- Lid of an air-pressurised cartridge tube, screwed on and off by hand at each refill.
- Datum: the tube's rim, a flat ring from 51 to 53.6 mm across.
- Tube below the rim: M55 x 1 external thread for 18 mm, a 3 mm relief, then plain 55 mm.
- Seal: a loose flat rubber ring, 54.8 mm outside, 44 mm inside and 3 mm thick, lies on the rim. It should be squeezed by 0.6 mm, and stay with the lid.
- Air: a push-in elbow with a G1/8 thread, 6 mm long, enters on the axis.
- Pressure is 7 bar, which lifts the lid with 1.6 kN.
- Fittings behind leave a radius of 33 mm round the axis.
- 300 a year.

The rubber ring must be the only thing that stops the lid. So the lid's lowest 4 mm is opened to 55.6 mm and passes over the plain tube without touching it.

Above that come 18 mm of M55 x 1 thread, then a 4 mm recess of 55.4 mm for the ring. The thread's crests, at about 53.9 mm, are narrower than the ring, so it stays in the lid when that comes off.

The roof is 8 mm thick. Pressure asks for far less; the elbow's 6 mm thread sets it, since the fitting must not reach the space below. In all the lid is 34 mm high.

At 60 mm across it gives the hand a good hold and leaves 2.3 mm of wall round the recess, where 7 bar makes about 8 MPa. It is turned from 6061 bar: bored and threaded from the mouth, then turned round for the port, and powder coated black on the outside only. Mouth and port are plugged for that: a coat of 0.06 mm would take about 0.24 mm from the pitch diameter of the M55 x 1 thread, and the lid would jam on the tube.

The part in build123d (millimetres):

```python
"""Barrel cap. Origin in its mouth."""

from build123d import *

G18_D = 9.73
CAP_THREAD = (55, 1, 18)
CAP_RELIEF = 4
CAP_SKIRT = (55.6, 4)
CAP_D, CAP_H, CAP_ROOF = 60, 34, 8


def outline(points):
    """A face through corners (x, y) or (x, y, radius)."""
    with BuildSketch() as face:
        Polygon(*[p[:2] for p in points], align=None)
        for x, y, r in (p for p in points if len(p) > 2 and p[2]):
            fillet(face.vertices().sort_by_distance((x, y, 0))[0], r)
    return face.sketch


def turned(points, mode=Mode.ADD):
    """Revolves corners (radius, z) about z."""
    face = outline(points)
    with BuildSketch(Plane.XZ) as section:
        add(face)
    revolve(section.sketch, Axis.Z, mode=mode)


r, deep, skirt = CAP_THREAD[0] / 2, CAP_H - CAP_ROOF, CAP_SKIRT[0] / 2
with BuildPart() as cap:
    turned([(skirt, 0), (CAP_D / 2 - 0.5, 0), (CAP_D / 2, 0.5), (CAP_D / 2, CAP_H - 1), (CAP_D / 2 - 1, CAP_H), (G18_D / 2, CAP_H), (G18_D / 2, deep),
            (r + 0.2, deep), (r + 0.2, deep - CAP_RELIEF), (r, deep - CAP_RELIEF), (r, CAP_SKIRT[1]), (skirt, CAP_SKIRT[1])])

result = cap.part
```
